This shaft extends a ball screw rearward through its thrust bearings to a belt pulley.
- Datum: the screw's shoulder; positions run rearward.
- Screw: journal 8 mm across and 10 mm long, entering from the datum, fixed by a 3 x 14 mm cross pin at 5 mm.
- Bearings: two 7000, bore 10 mm, inner rings from 14.5 to 30.5 mm. A 3 mm spacer and a 5 mm M10 x 1 lock nut clamp them.
- Housing bore ahead of the bearings: 21 mm.
- Pulley: bore 8 mm, from 40.5 to 57.8 mm, with two M3 set screws at 43.1 mm, 90 degrees apart.
- A cover wall stands at 60.5 mm.
- Loads: 765 N thrust both ways, 0.54 N m, and 110 N of belt pull at 52.4 mm.
- Speed: up to 2,250 rpm.
- 5,000 a year.

The diameters step down toward the rear, so bearings, nut and pulley all slide on from that end. Free-cutting steel 11SMnPb30 turns quickly; the bearing seat is ground to 10.01 mm for a light press, and the shaft is nickel plated.

The front collar is 14.5 mm across. It leaves 3.25 mm of wall round the screw's journal and forms the shoulder for the first inner ring. On a push the screw's shoulder bears on the collar's face, so the pin carries thrust only on a pull: 765 / 2 / 7.07 = 54 MPa in each of its two sections. The socket is drilled 1.5 mm deeper than the journal, so the shoulder seats first. The pin hole is drilled and reamed through shaft and screw together.

Belt pull bends the M10 thread most at the bearings' rear face: 110 N x 21.9 mm on an 8.8 mm core gives 36 MPa. The pulley seat is 7.98 mm across, with a flat 0.5 mm deep for one set screw.

CAD program (CadQuery, mm):

```python
"""Connecting shaft."""

from math import radians, tan
import cadquery as cq

DRILL_POINT = 140  # carbide drills of lathe and mill
LEAD_IN = 0.5  # chamfer on seats, spigots and shaft ends
EDGE = 0.3  # broken edge
SCREW_D = 12
SCREW_END_Y = 347
JOURNAL_D = 8
JOURNAL_L = 10
PIN_D = 3
PIN_AT = 5
PIN_PRESS = 0.02
THRUST = (10, 26, 8)
THRUST_FIT = 0.01
THRUST_Y = 361.5
THRUST_END_Y = THRUST_Y + 2 * THRUST[2]
COLLAR_D = 14.5
SHAFT_END_Y, SCREW_SEAT_D, SEAT_PLAY, FLAT_DEPTH = 406, 8, 0.02, 0.5
PULLEY_Y = 387.5
SEAT_CHAMFER = 0.6

shoulder, seat, end = (y - SCREW_END_Y for y in (THRUST_Y, PULLEY_Y, SHAFT_END_Y))
thread = THRUST_END_Y - SCREW_END_Y
collar_r = COLLAR_D / 2
journal_r = (THRUST[0] + THRUST_FIT) / 2
thread_r = THRUST[0] / 2
seat_r = (SCREW_SEAT_D - SEAT_PLAY) / 2

SHAFT_FLAT = (PULLEY_Y + 0.5 - SCREW_END_Y, SHAFT_END_Y - SCREW_END_Y, SCREW_SEAT_D / 2 - FLAT_DEPTH)  # from, to, height over the axis


def turned(points):
    """Revolve a half section of (radius, z) points about the shaft axis."""
    return cq.Workplane("XZ").polyline(points).close().revolve(360, (0, 0, 0), (0, 1, 0))


def drill_point(d, angle=DRILL_POINT):
    return d / 2 / tan(radians(angle / 2))


shaft = turned([
    (0, 0),
    (collar_r - EDGE, 0),
    (collar_r, EDGE),
    (collar_r, shoulder - EDGE),
    (collar_r - EDGE, shoulder),
    (journal_r, shoulder),
    (journal_r, thread),
    (thread_r, thread),
    (thread_r, seat - SEAT_CHAMFER),
    (thread_r - SEAT_CHAMFER, seat),
    (seat_r, seat),
    (seat_r, end - LEAD_IN),
    (seat_r - LEAD_IN, end),
    (0, end),
])

# journal bore with its countersink and drill point
bore_depth = JOURNAL_L + 1.5
journal_bore = turned([
    (0, 0),
    (JOURNAL_D / 2 + EDGE, 0),
    (JOURNAL_D / 2, EDGE),
    (JOURNAL_D / 2, bore_depth),
    (0, bore_depth + drill_point(JOURNAL_D)),
])

# cross hole for the pin, through the collar
pin_hole = (
    cq.Workplane("XZ", origin=(0, 0, PIN_AT))
    .circle((PIN_D - PIN_PRESS) / 2)
    .extrude(COLLAR_D, both=True)
)

# flat on the pulley seat
z0, z1, height = SHAFT_FLAT
flat = cq.Workplane("XY", origin=(0, height, z0)).box(
    SCREW_D, SCREW_D, z1 - z0, centered=(True, False, False)
)

result = shaft.cut(journal_bore).cut(pin_hole).cut(flat)
```
